This plate carries the heated stack of a tube shaker round a level circle of 1.5 mm radius, at up to 1,800 rpm. With the plate the stack weighs 1.57 kg and pulls sideways with 84 N; users also push down with 50 N.

Datum: the middle crank pin's axis and the heat sink's seating face, measured downward.

- **Cranks:** pins at (0, 0), (±48, −31) and (38, 43), in 608 bearings (22 × 7 mm) with undersides at 10.5. The crank bodies rise to 11.5 and reach 8.5 from the pin axes. Washer and screw stand 3.2 above the bearings, 3.7 in the middle, where the pin slides. In the chassis, the outer cranks' lower bearings float in O-rings, with 0.15 mm of room all round.
- **Heat sink:** up to 80 °C, 77 deep, on feet at x ±52.5 to ±60, screwed at (±55.5, −12) and (±55.5, 30). Relief between them: 1 mm.
- **Cables:** three clips and an earth screw along the front.
- **Below:** a counterweight turns at 13.3.

Yearly need: 2,000.

Four cranks share this plate, so their centres must agree with the chassis. The plate is milled, and all four seats are bored in one set-up. Warmed by 60 °C, it grows by 0.08 mm from the middle crank to each outer one, which the O-rings in the chassis allow. It is aluminium because everything that moves has to be balanced.

The thickness is 12 mm. A 1.5 mm ledge, the 7 mm bearing and 3.2 mm of washer and screw head make 11.7, so the outer cranks' screws stay below the sink. The middle one stands 0.2 mm proud, within the sink's relief. The counterweight is cleared by 1.3 mm.

The load runs round the outer rings, which would creep in a loose seat. The bores are therefore 21.99 mm, a press fit. At 80 °C the aluminium outgrows the rings by 0.015 mm, which is more than the fit's 0.01 mm, so retaining compound holds the rings as well. At the outer cranks, circlips above the rings carry the downward load, and the ledges take the uplift. Through each ledge a 19 mm hole clears the crank's body.

The outline is 126 × 90 mm, ending just behind the sink. Only the corner round the rear crank goes 18.5 mm further, which saves moving mass. M4 threads take the sink, clips and earth.

The model, in build123d:

```python
"""Moving plate. Its underside lies on z = 0, and the heat sink's seating face is its top, z = 12."""

from build123d import *

UP = (Align.CENTER, Align.CENTER, Align.MIN)
DOWN = (Align.CENTER, Align.CENTER, Align.MAX)
CUT = Mode.SUBTRACT


def four(x, y, about=(0, 0)):
    return [(about[0] + i * x, about[1] + j * y) for j in (-1, 1) for i in (-1, 1)]


IDLERS = {"left idler": (-48, -31), "right idler": (48, -31), "rear idler": (38, 43)}
PINS = [(0, 0), *IDLERS.values()]
BEARING_D = 22
BEARING_W = 7
RELIEF_D = 19
GROOVE_D = 23
GROOVE_W = 1.1
SEAT_D, SEAT_LEAD_IN = BEARING_D - 0.01, 0.5  # M7, as the load runs round the outer rings
PLATE_T = 12
PLATE_W = 126
PLATE_D = 90
PLATE_Y = -6
PLATE_R = 10
PLATE_LEDGE = 1.5
EAR_R = 14.5
PLATE_CLIPS, PLATE_EARTH = [(x, -46.5) for x in (-32, -12, 32)], (18, -46.5)
PLATE_THREADS = [*PLATE_CLIPS, PLATE_EARTH]
SINK_HOLES = four(55.5, 21, (0, 9))


def rod(d, low, high, **words):
    with Locations((0, 0, low)):
        Cylinder(d / 2, high - low, align=UP, **words)


def seat_cutter(d, floor, groove, mouth):
    """A bore with a shoulder under the outer ring, a circlip's groove above it and a lead-in."""
    with BuildPart() as cutter:
        Cylinder(RELIEF_D / 2, 200)
        rod(d, floor, mouth)
        rod(GROOVE_D, groove, groove + GROOVE_W)
        with Locations((0, 0, mouth)):
            Cone(d / 2, d / 2 + SEAT_LEAD_IN, SEAT_LEAD_IN, align=DOWN)
    return cutter.part


PLATE_SEAT = (SEAT_D, PLATE_LEDGE, PLATE_LEDGE + BEARING_W, PLATE_T)


def plate_outline():
    (left, front), (right, _), (_, rear), _ = four(PLATE_W / 2, PLATE_D / 2, (0, PLATE_Y))
    x, y = IDLERS["rear idler"]
    with BuildSketch() as plan:
        Polygon((left, front), (right, front), (right, y + EAR_R), (x, y + EAR_R), (x, rear), (left, rear), align=None)
        fillet(plan.vertices().sort_by_distance((right, y + EAR_R))[0], 2 * PLATE_R)
        fillet([v for v in plan.vertices() if v.Y < front + 1 or v.X < left + 1], PLATE_R)
        with Locations((x, y)):
            Circle(EAR_R)
        fillet(plan.vertices().sort_by_distance((x - EAR_R, rear))[0], PLATE_R)
    return plan.face()


with BuildPart() as plate:
    with BuildSketch():
        add(plate_outline())
        with Locations(*SINK_HOLES, *PLATE_THREADS):
            Circle(2, mode=CUT)
    extrude(amount=PLATE_T)
    with Locations(*PINS):
        add(seat_cutter(*PLATE_SEAT), mode=CUT)

result = plate.part
```
